- Stiffens the lifting scoop of a combat robot from behind. Five stand about 149 mm apart; ten are needed a year.
- Datum: the scoop's front edge, 1.5 mm above the floor.
- The face rises rearward at 37 degrees. It is 280 mm long and 3.2 mm thick, and can be slotted or drilled for welding.
- An upright lip joins the top of the face. Its rear surface is 229.5 mm behind the edge, from 165 to 211 mm above the floor.
- The scoop turns about an axis 683 mm behind the edge and 140 mm above the floor. Nothing may come within 425 mm of that axis.
- Load: 490 N at the edge, at worst all near one rib, plus ramming.
- Mass this far forward tips the robot, so every gram counts.

The face is thin and would fold under a load at its edge, so the rib must be deep but light. I cut it from 5 mm S355 by laser, which welds readily to both face and lip.

Along most of the face it reaches 65 to 71 mm below the front surface. A tab 108 mm long passes through the face and ends flush with its front, so the joint is located and can be welded from the front. An ear behind the lip supports that over its full height. The rear edge stays 433 mm from the turning axis.

The middle of the plate does little in bending. Three windows, 50 × 42 mm with 10 mm corners, take out about 0.24 kg a rib and leave webs 10 mm wide between them. The sole runs 2 mm above the floor, just higher than the scoop's edge, so the edge touches first.

The part in CadQuery (millimetres):

```python
"""Scoop rib, drawn flat: x forward, y up, the origin on the floor under the scoop's turning axis, 683 mm behind its front edge."""

import math
import cadquery as cq

WALL_T = 4
FACE_L = 280
FACE_T = 3.2
SLOPE = 37
EDGE_X = 683
EDGE_Z = 1.5
LIP_H, LIP_TOP = 46, 211
RIB_T = 5
RIB_BACK, RIB_EAR, RIB_KNEE, RIB_HEEL, RIB_SOLE, RIB_TOE = 433, 203, 108, 565, 2, 16  # corners of a rib
RIB_TAB = (93, 201)  # up the face from the edge
RIB_WINDOW, RIB_WINDOWS, RIB_WINDOW_DEPTH, RIB_WINDOW_R = (50, 42), (112, 172, 232), 35, 10  # lightening windows: size, centres up the face and under its front, corner radius


def polar(r, angle, about=(0, 0)):
    return (about[0] + r * math.cos(math.radians(angle)), about[1] + r * math.sin(math.radians(angle)))


def turned(point, angle, about=(0, 0)):
    return polar(point[1], angle + 90, polar(point[0], angle, about))


def on_face(up, under):
    """The point that lies so far up the face from its edge, and so far under its front."""
    return turned((up, under), 180 - SLOPE, (EDGE_X, EDGE_Z))


LIP_X = on_face(FACE_L, FACE_T)[0] - WALL_T


def rib_outline():
    seat = LIP_TOP - LIP_H
    under_lip = FACE_L - (on_face(FACE_L, FACE_T)[1] - seat) / math.sin(math.radians(SLOPE))
    toe = on_face(RIB_TOE, FACE_T)
    return [(toe[0], RIB_SOLE), toe, on_face(RIB_TAB[0], FACE_T), on_face(RIB_TAB[0], 0), on_face(RIB_TAB[1], 0), on_face(RIB_TAB[1], FACE_T),
            on_face(under_lip, FACE_T), (LIP_X, seat), (LIP_X, LIP_TOP), (RIB_BACK, RIB_EAR), (RIB_BACK, RIB_KNEE), (RIB_HEEL, RIB_SOLE)]


# x up the face from its edge, y under its front
face_plane = cq.Plane(origin=(EDGE_X, EDGE_Z, 0), xDir=(*polar(1, 180 - SLOPE), 0), normal=(0, 0, 1))

windows = (
    cq.Workplane(face_plane)
    .pushPoints([(up, RIB_WINDOW_DEPTH) for up in RIB_WINDOWS])
    .rect(*RIB_WINDOW)
    .extrude(RIB_T)
    .edges("|Z")
    .fillet(RIB_WINDOW_R)
)

rib = cq.Workplane("XY").polyline(rib_outline()).close().extrude(RIB_T).cut(windows)

result = rib
```
